This is the bottom of a welded box beam that carries a roller line and slides sideways on two dovetails. Datum: the box's middle; x along it, y to the rear.

- The box walls stand on it at y -140 and 140. Posts of 120 x 100 mm stand at y 190, x -590, -190, 210 and 610, and must drain. Supports are welded on at y -200 to -140.
- The dovetails run along y at x -515 and 485. Both faces must lie in one plane after welding.
- Clamp bars hang beside each dovetail on M10 screws, 98 mm from its centreline, at y 0 and ±152. The one away from the box's middle needs a fixed stop 130.8 mm out; the other needs 3 mm to be set.
- An M10 lock screw acts on each dovetail at y -180. A nut hangs on M8 screws at x -39 and 9, y 34.
- A drive plate stands at x 765.
- Load: 3.8 kN. Hands must reach in from below.
- 40 a year.

Flatness after welding is the hard demand, so the plate is made in two stages. It is laser-cut from 15 mm S235, welded into the box, and only then milled. Two ways, each 264.6 mm wide and 2 mm deep, are cut across the underside in one plane. The outer edge of each way is the fixed stop for its clamp bar, and the inner edge leaves the 3 mm for setting.

Above the ways 13 mm of plate remains for the M10 threads. Pressure on the dovetails is negligible, since the load spreads over two faces 140 mm wide.

The plate measures 1,468 x 460 mm. It runs from y -215 to 245, under supports and posts, and ends 2 mm short of the drive plate. Holes of 60 mm drain the posts. Two openings of 260 x 220 mm let hands in and coolant out, and leave a 140 mm web between them for the nut.

The part in build123d (millimetres):

```python
"""Beam floor."""

import math
from build123d import *

SIDES = (-1, 1)
CLEAR = {3: 3.2, 5: 5.5, 6: 6.6, 8: 9, 10: 11, 12: 13.5}  # clearance holes


def tan(degrees):
    return math.tan(math.radians(degrees))


STANDS = (530, 1530)
DOVETAIL_W = 140
DOVETAIL_ANGLE = 60
LAND = 6
WAY_SKIM = 2
GIB_W = 70
GIB_H = 28
GIB_PLAY = 0.06
GIB_SCREW_X = 98
GIB_SCREWS = (-152, 0, 152)
GIB_ROOM = 3
SLIDE_LOCK_Y = -180
SIDE_X = 1030
NUT_Y = 34
NUT_SCREWS = 48
BEAM_IN = 340
BEAM_L = 1410
BEAM_W = 280
BEAM_X = BEAM_IN + BEAM_L / 2
FLOOR_T, FLOOR_FRONT, FLOOR_REAR, FLOOR_L = 15, -215, 245, 1468
POST_D = 100
POST_PITCH = 400
POSTS = [455 + k * POST_PITCH for k in range(4)]
POST_Y = (BEAM_W + POST_D) / 2


def holes(points, d):
    """Round holes in the sketch that is being built."""
    with Locations(*points):
        Circle(d / 2, mode=Mode.SUBTRACT)


def block(xs, ys, zs, mode=Mode.ADD):
    with Locations((sum(xs) / 2, sum(ys) / 2, sum(zs) / 2)):
        Box(xs[1] - xs[0], ys[1] - ys[0], zs[1] - zs[0], mode=mode)


GIB_TOP = DOVETAIL_W / 2 + LAND / tan(DOVETAIL_ANGLE) + GIB_PLAY
GIB_LIP = GIB_TOP - (GIB_H - LAND) / tan(DOVETAIL_ANGLE)
GIB_OUT = GIB_LIP + GIB_W


def gib_screw_places():
    return [(x - BEAM_X + s * GIB_SCREW_X, y) for x in STANDS for s in SIDES for y in GIB_SCREWS]


def nut_screw_places():
    return [(SIDE_X - BEAM_X + s * NUT_SCREWS / 2, NUT_Y) for s in SIDES]


def slide_lock_places():
    return [(x - BEAM_X, SLIDE_LOCK_Y) for x in STANDS]


def way_spans():
    """The outer gib of each stand lies against its way's shoulder; the inner one has room to be set."""
    return [sorted((x - BEAM_X + k * GIB_OUT, x - BEAM_X - k * (GIB_OUT + GIB_ROOM))) for x, k in zip(STANDS, SIDES)]


hand = 1

with BuildPart() as floor:
    with BuildSketch():
        with Locations((-BEAM_L / 2, FLOOR_FRONT)):
            RectangleRounded(FLOOR_L, FLOOR_REAR - FLOOR_FRONT, 5, align=Align.MIN)
        with Locations(*[(SIDE_X - BEAM_X + s * 200, 0) for s in SIDES]):
            RectangleRounded(260, 220, 20, mode=Mode.SUBTRACT)  # hand holes and drains
        holes([(x - BEAM_X, POST_Y) for x in POSTS], 60)
        holes(gib_screw_places() + slide_lock_places(), 10)
        holes(nut_screw_places(), CLEAR[8])
    extrude(amount=FLOOR_T / 2, both=True)
    for xs in way_spans():
        block(xs, (FLOOR_FRONT, FLOOR_REAR), (-FLOOR_T / 2, WAY_SKIM - FLOOR_T / 2), Mode.SUBTRACT)
    if hand < 0:
        mirror(about=Plane.YZ, mode=Mode.REPLACE)

result = floor.part
```
